Caretakers take this door off the right side of a scrubbing robot every day, without tools, to reach a brush roller and a debris drawer. Measured from the floor, the centre line and the body's datum (y to the rear), its neighbours leave an opening from y −138 to 115, below z 184.8; the skin to be continued stands at x −289 at y −130, −295 at −18 and −294 at 88, and flares 2 % below z 178. Inside, steel hangers 6 mm thick present their outer faces at x −272, around (y, z) = (−113, 174), (95, 174) and (95, 100), with 5.5 mm holes at (62, 174) and (95, 137), while the machinery reaches out to x −278. The door carries only its own weight but gets splashed and kicked; 2,000 are made a year.

The door must locate itself, hold without tools and continue a curved skin. A 3.5 mm ABS moulding does this in one piece.

Two pegs bear the weight. They are about 4.7 mm across where they enter the hangers' 5.5 mm holes, and end 0.5 mm short of the hanger's inner face. Three hollow posts end 3 mm from the steel, which leaves room for magnets of 12 × 3 mm glued to their ends. The magnets only hold the door shut; the pegs take the shear.

The magnets alone do not withstand kicks. A push at the middle of its lower edge acts 90 mm below the line through the posts at (−113, 174) and (95, 100), and only the magnet at (95, 174), 70 mm above that line, resists it: at about 20 N per magnet, 15 to 20 N would tip the foot inward. The designers of the covers in front of it and behind it are therefore each asked for a strip of ABS, 3 mm thick, that is glued to the cover's inside over 20 mm, reaches 8 mm behind the door's edge from z 50 to 70 and backs the foot. Moulded on, it would hook behind the core, which leaves both covers along y. The door's wall is flush with theirs inside, so it lies on both strips as it is. The push then acts 18 mm below the strips' middle, with the magnets 114, 114 and 40 mm above it: tipping takes 20 × 268 / 18, about 300 N, and the wall bows before that. Until both covers have their strips, the door does not withstand kicks.

Posts and pegs all point along the mould's pull and have draft, so no slides are needed. Hollow posts also avoid thick spots that would sink on the outside. Solid pegs would not: 5 mm thick at the root on a 3.5 mm wall, they would leave two sinks. So the pegs are crosses of two webs, 2 mm thick at the root.

The edges stand 0.8 mm off the neighbours, and the foot is at z 42, with a notch 4 mm high. The gate is on that lower edge, out of sight.

The model, in CadQuery:

```python
"""Right door."""

import math
import cadquery as cq

WAIST_Z, SHOULDER_Z, SKIRT_Z, SKIRT_FLARE = 178, 900, 42, 0.02
BODY = (((0, -306), (104, -298), (196, -270), (260, -217), (289, -130), (295, -18), (294, 88), (285, 190), (251, 266), (186, 317), (96, 335), (0, 338)),
        ((0, -257), (84, -250), (150, -220), (198, -163), (223, -90), (232, 0), (236, 104), (236, 201), (222, 272), (175, 311), (95, 324), (0, 326)))
LEFT = (3, 10)
WALL = 3.5
SEAM = 0.8
SLOT_CORNER_Y = -138
DOOR_TOP = 184
DOOR_REAR = 115
DOOR_MAGNETS, DOOR_PEGS = ((-113, 174), (95, 174), (95, 100)), ((62, 174), (95, 137))
CHASSIS_T = 6
HANGER_X = 272


def mirrored(half):
    """Corners for u > 0, completed by their mirror images."""
    return [*half, *((-c[0], *c[1:]) for c in reversed(half) if c[0])]


def plan_curve(half):
    """A closed cubic spline through a half plan and its mirror image: points and slopes."""
    spots = [complex(*p) for p in mirrored(half)]
    slopes, count = [0] * len(spots), len(spots)
    for _ in range(30):
        slopes = [(3 * (spots[(k + 1) % count] - spots[k - 1]) - slopes[k - 1] - slopes[(k + 1) % count]) / 4 for k in range(count)]
    return spots, slopes


PLAN_CURVES = [plan_curve(half) for half in BODY]


def skin_point(t, z, inset=0):
    """Point at place t of the plan (0 the nose, 11 the tail) and height z."""
    share, k, s = max(z - WAIST_Z, 0) / (SHOULDER_Z - WAIST_Z), math.floor(t), t % 1
    spot = way = 0
    for (spots, slopes), weight in zip(PLAN_CURVES, (1 - share, share)):
        a, b, p, q = spots[k % 22], spots[(k + 1) % 22], slopes[k % 22], slopes[(k + 1) % 22]
        spot += weight * ((1 + 2 * s) * (1 - s) ** 2 * a + s * (1 - s) ** 2 * p + s * s * (3 - 2 * s) * b + s * s * (s - 1) * q)
        way += weight * (6 * s * (s - 1) * (a - b) + (1 - s) * (1 - 3 * s) * p + s * (3 * s - 2) * q)
    out = -1j * way / abs(way)
    spot += out * (SKIRT_FLARE * max(WAIST_Z - z, 0) - inset)
    return cq.Vector(spot.real, spot.imag, z)


def on_skin(y, z, inset=0):
    """Point of the skin on the left side at y."""
    low, high = 0, 11
    for _ in range(40):
        t = (low + high) / 2
        spot = skin_point(t, z, inset)
        low, high = (t, high) if spot.y < y else (low, t)
    return spot


def ring(inset, z, span):
    """A span of the skin's outline at a height, closed by its chord."""
    knots = [(skin_point(t, z, inset), (skin_point(t + 0.01, z, inset) - skin_point(t - 0.01, z, inset)) * (1 / 0.06))
             for t in range(span[0], span[1] + 1)]
    arcs = [cq.Edge.makeBezier([a, a + p, b - q, b]) for (a, p), (b, q) in zip(knots, knots[1:])]
    return cq.Wire.assembleEdges([*arcs, cq.Edge.makeLine(knots[-1][0], knots[0][0])])


def skin(inset, low, high, span):
    rings = [ring(inset, z, span) for z in (low, WAIST_Z, high)]
    return cq.Workplane(obj=cq.Solid.makeLoft(rings, True))


def rod(start, end, at, d, end_d):
    """A drafted round boss along X."""
    return cq.Workplane(obj=cq.Solid.makeCone(d / 2, end_d / 2, end - start, cq.Vector(start, *at), cq.Vector(1, 0, 0)))


outline = (
    cq.Workplane("YZ", origin=(200, 0, 0))
    .polyline([(SLOT_CORNER_Y + SEAM, SKIRT_Z), (-38, SKIRT_Z), (-34, SKIRT_Z + 4), (12, SKIRT_Z + 4), (16, SKIRT_Z), (DOOR_REAR - SEAM, SKIRT_Z),
               (DOOR_REAR - SEAM, DOOR_TOP), (SLOT_CORNER_Y + SEAM, DOOR_TOP)])
    .close()
    .extrude(200)
    .edges(cq.selectors.BoxSelector((299, -35, SKIRT_Z + 3), (301, 13, SKIRT_Z + 5)))
    .fillet(3)
)
outside = skin(0, 20, 260, LEFT).intersect(outline)

room = skin(WALL, 10, 270, (2, 11))
for spot in DOOR_MAGNETS:  # hollow magnet posts
    inside = on_skin(*spot, inset=WALL).x
    room = room.cut(rod(HANGER_X + 3, inside + 2, spot, 12, 12.6))
    room = room.union(rod(HANGER_X, inside, spot, 7.6, 7.1))
for spot in DOOR_PEGS:  # they stand in the hanger's holes and bear the door; as crosses they leave no sinks
    start = HANGER_X - CHASSIS_T + 0.5
    for tip, root in (((4.3, 1.5), (4.8, 2)), ((1.5, 4.3), (2, 4.8))):
        peg = (
            cq.Workplane("YZ", origin=(start, *spot))
            .rect(*tip)
            .workplane(offset=294 - start)
            .rect(*root)
            .loft(ruled=True)
        )
        room = room.cut(peg)

result = outside.cut(room).mirror("YZ")
```
